This wall closes the front of a pallet robot between the floor plate's underside at z = 28 and the top cover's at z = 238, along the cover's outline of 1,160 × 870 mm with corners of radius 160 (origin at the body's centre on the floor, x forward, y left). It meets side panels that end at x = 139.5 and screws to posts with M5 threads at x = 152, z = 95 and 215, on faces at y = ±433.5. A scanner with its axis at x = 536 looks out at z = 168 over 135°, a 90 mm wide camera at z = 205; below them a polished panel, z = 76 to 150, shows from inside, held by M4 at y = ±124, z = 113. Buttons with 22 mm necks sit at y = 260, z = 94 and on the left corner, 8° round, z = 142; 5 mm leads pass at y = −150, z = 40 and 62. 200 a year.

A formed plastic front would need a large mould, which 200 a year don't repay. I take 1.5 mm DC01: one flat blank about 1,610 mm long, laser-cut with all its openings and rolled at two corners, then painted black. A radius of 160 is easy to roll.

The wall is 210 mm high and ends at x = 140.5, 1 mm from the side panels. Its 6.6 mm holes for M5 let it shift until that gap is even.

One window serves scanner, camera and panel: 216 mm wide, from z = 84 to 220. The scanner's axis is 44 mm behind the outer face, so a half-width of 108 gives 68° to each side, or 135° in all. Above it 18 mm of sheet remains as a rim.

The front's flat part reaches y = ±275, so the button at 260 still sits on flat sheet. The other button's nut bears inside the rolled corner.

The model, in FreeCAD:

```python
"""Front skirt."""

import math

import FreeCAD as App
import Part
from FreeCAD import Vector

LENGTH, WIDTH, CORNER_R, TOP_Z, CLEARANCE = 1160, 870, 160, 240, 28
SKIN_T, LID_T = 1.5, 2
SKIRT_H = TOP_Z - LID_T - CLEARANCE
SEAM_X, SEAM_GAP = 140, 1  # middle and width of the gap to the side panels
SEAM_SCREW_DX, SEAM_SCREW_Z = 12, (95, 215)
WINDOW_W, WINDOW_Z0, WINDOW_Z1, WINDOW_R = 216, 84, 220, 4
PANEL_Z0 = 76
PANEL_Z1 = 150
PANEL_SCREW_Y = 124
PANEL_Z = (PANEL_Z0 + PANEL_Z1) / 2
LIGHT_Z = 62
BUMPER_Z = 40
LEAD_Y, LEAD_HOLE = -150, 6  # leads of lights and bumpers
BUTTON_Y = 260
STOP_Z = 142
RESET_Z = 94
BUTTON_HOLE = 22.3
STOP_TURN = 8  # the stop buttons sit this far round their corners
CLEAR = {3: 3.4, 4: 4.5, 5: 5.5, 6: 6.6, 8: 9, 10: 11}
SIDES = (1, -1)
HOOD_X = SEAM_X + SEAM_GAP / 2
SKIRT_SCREWS = [(SEAM_X + SEAM_SCREW_DX, z) for z in SEAM_SCREW_Z]
LEAD_HOLES = [(LEAD_Y, z, LEAD_HOLE) for z in (LIGHT_Z, BUMPER_Z)]
FRONT_HOLES = LEAD_HOLES + [(BUTTON_Y, RESET_Z, BUTTON_HOLE)] + [(s * PANEL_SCREW_Y, PANEL_Z, CLEAR[4]) for s in SIDES]


def band(inner, outer):
    """Plan of a strip that runs round the front, between two distances from the body's skin."""
    paths = []
    for offset in (outer, inner):
        x, y, r = LENGTH / 2 + offset, WIDTH / 2 + offset, CORNER_R + offset
        k = r * (1 - math.sqrt(0.5))  # from the square corner to the middle of the arc
        paths.append([
            Part.makeLine(Vector(HOOD_X, -y, 0), Vector(x - r, -y, 0)),
            Part.Arc(Vector(x - r, -y, 0), Vector(x - k, -y + k, 0), Vector(x, -y + r, 0)).toShape(),
            Part.makeLine(Vector(x, -y + r, 0), Vector(x, y - r, 0)),
            Part.Arc(Vector(x, y - r, 0), Vector(x - k, y - k, 0), Vector(x - r, y, 0)).toShape(),
            Part.makeLine(Vector(x - r, y, 0), Vector(HOOD_X, y, 0)),
        ])
    y_in, y_out = WIDTH / 2 + inner, WIDTH / 2 + outer
    left_end = Part.makeLine(Vector(HOOD_X, y_out, 0), Vector(HOOD_X, y_in, 0))
    right_end = Part.makeLine(Vector(HOOD_X, -y_in, 0), Vector(HOOD_X, -y_out, 0))
    return Part.Face(Part.Wire(paths[0] + [left_end] + paths[1][::-1] + [right_end]))


sill = WINDOW_Z0
holes = FRONT_HOLES

skirt = band(-SKIN_T, 0).translated(Vector(0, 0, CLEARANCE)).extrude(Vector(0, 0, SKIRT_H))

# The cutters reach past the skin on both sides
cut_x, cut_t = LENGTH / 2 - 2 * SKIN_T, 3 * SKIN_T
window = Part.makeBox(cut_t, WINDOW_W, WINDOW_Z1 - sill, Vector(cut_x, -WINDOW_W / 2, sill))
window = window.makeFillet(WINDOW_R, [e for e in window.Edges if e.BoundBox.XLength > cut_t / 2])
cutters = [window]
for y, z, d in holes:
    cutters.append(Part.makeCylinder(d / 2, cut_t, Vector(cut_x, y, z), Vector(1, 0, 0)))

turn = math.radians(STOP_TURN)
stop_dir = Vector(math.cos(turn), math.sin(turn), 0)
stop_base = Vector(LENGTH / 2 - CORNER_R, WIDTH / 2 - CORNER_R, STOP_Z) + stop_dir * (CORNER_R - 2 * SKIN_T)
cutters.append(Part.makeCylinder(BUTTON_HOLE / 2, cut_t, stop_base, stop_dir))

for x, z in SKIRT_SCREWS:
    cutters.append(Part.makeCylinder(CLEAR[6] / 2, WIDTH + 2, Vector(x, -WIDTH / 2 - 1, z), Vector(0, 1, 0)))

for cutter in cutters:
    skirt = skirt.cut(cutter)

result = skirt
Part.show(result)
```
